Two cables enter a motor through an opening in its side. This cover shuts the opening and holds their glands; it stays on the harness when the motor is changed. The datum is the middle of the opening, on the seat's face.

1. Seat: a recess with round ends, 66 x 34 mm overall. The opening in it is 38 x 23 mm with 4 mm corners.
2. Two M5 threads lie on the long axis, 26.5 mm either side; the screw heads are 8.5 mm across.
3. A sponge gasket, 2 mm thick and 3 mm wide, runs round the opening and is to be squeezed by about a third.
4. Glands: M20 x 1.5, 24 mm across, and M12 x 1.5, 15 mm across, each with 1 mm of flat seat round it. Both cables must run straight into the opening.
5. Dust, splashes, and cables that are tugged.
6. Make 6,000 a year.

The two glands only just fit side by side. I put the M20 thread 8 mm to one side of the middle and the M12 thread 12.5 mm to the other. Both then lie within the 38 mm opening, and both seats end 1.25 mm short of the screw heads. The seats overlap by 1 mm, so they share one raised pad; the glands themselves stay 1 mm apart.

The cover is die-cast in A380, with the gland holes drilled out and tapped. It is 65 x 33 mm, which leaves 0.5 mm all round in the recess. The plate is 5 mm thick and the pad 8 mm, which gives the glands 6.65 mm of thread, over four turns.

Underneath, a bed 1.35 mm deep takes the 2 mm gasket and squeezes it by 0.65 mm. The rim meets the seat metal to metal, so the screws cannot crush the sponge.

The model, in OpenSCAD:

```openscad
/* Gland cover. Stays on the arm's harness when a motor is changed: the cables are led through its glands once, before their plugs are fitted */

$fn = 96;

CORE_DRAFT = 2;
OVAL = [66, 34];
PORT = [38, 23, 4];  // with its corner radius; the harness' plugs pass through it
GLAND_SCREW_Y = 26.5;
REBATE = [3.2, 1.35];  // width and depth of a gasket's bed; the covers close metal to metal
GLAND_COVER = [OVAL[0] - 1, OVAL[1] - 1, 5];
GLAND_PAD_H = 8;
GLANDS = [[20, 8, 26], [12, -12.5, 17]];  // for the power cable and the screened signal cable: thread to EN 60423, place, seat
M5_HOLE = 5.5;
EDGE_R = 1;
PAD_FILLET = 0.6;
ARC_STEPS = 16;

GLAND_SCREWS = [[-GLAND_SCREW_Y, 0], [GLAND_SCREW_Y, 0]];

draft = 2 * CORE_DRAFT;
eps = 0.01;

// The cable port with a border of this width, drafted over its depth
module round_port(width, depth) {
    r = PORT[2] + width;
    hull()
        for (x = [-1, 1], y = [-1, 1])
            translate([x * (PORT[0] / 2 - PORT[2]), y * (PORT[1] / 2 - PORT[2]), -eps])
                cylinder(h = depth + eps, r1 = r + eps * tan(draft), r2 = r - depth * tan(draft));
}

module gland_rebate() {
    round_port(REBATE[0], REBATE[1]);
}

// One end of the oval plate, with its rounded upper edge
module plate_end() {
    r = GLAND_COVER[1] / 2;
    z = GLAND_COVER[2] - EDGE_R;
    x = r - z * tan(draft) - EDGE_R / cos(draft);
    rotate_extrude()
        polygon(concat(
            [[0, 0], [r, 0]],
            [for (i = [0 : ARC_STEPS])
                let (a = draft + (90 - draft) * i / ARC_STEPS)
                [x + EDGE_R * cos(a), z + EDGE_R * sin(a)]],
            [[0, GLAND_COVER[2]]]
        ));
}

module plate() {
    hull()
        for (side = [-1, 1])
            translate([side * (GLAND_COVER[0] - GLAND_COVER[1]) / 2, 0, 0])
                plate_end();
}

// One pad for both glands
module gland_pad() {
    z = GLAND_COVER[2] + PAD_FILLET;
    x = (GLAND_PAD_H - z) * tan(draft) + PAD_FILLET / cos(draft);
    root = GLAND_COVER[2] - 1;

    // the flank as [distance outside the seat, height], from the top down
    flank = concat(
        [[0, GLAND_PAD_H]],
        [for (i = [0 : ARC_STEPS])
            let (a = draft + (90 - draft) * i / ARC_STEPS)
            [x - PAD_FILLET * cos(a), z - PAD_FILLET * sin(a)]]
    );

    for (i = [1 : len(flank) - 1]) {
        upper = flank[i - 1];
        lower = flank[i];
        hull()
            for (gland = GLANDS)
                translate([gland[1], 0, 0]) {
                    translate([0, 0, root])
                        cylinder(h = lower[1] - root, r = gland[2] / 2 + lower[0]);
                    translate([0, 0, lower[1]])
                        cylinder(h = upper[1] - lower[1], r1 = gland[2] / 2 + lower[0], r2 = gland[2] / 2 + upper[0]);
                }
    }
}

// The cover before its threads are drilled
module gland_cover_blank() {
    difference() {
        union() {
            plate();
            gland_pad();
        }
        for (screw = GLAND_SCREWS)
            translate([screw[0], screw[1], -eps])
                cylinder(h = GLAND_COVER[2] + 2 * eps, r1 = M5_HOLE / 2, r2 = M5_HOLE / 2 + 0.3);
        gland_rebate();
    }
}

difference() {
    gland_cover_blank();
    for (gland = GLANDS)
        translate([gland[1], 0, -eps])
            cylinder(h = GLAND_PAD_H + 2 * eps, d = gland[0]);
}
```
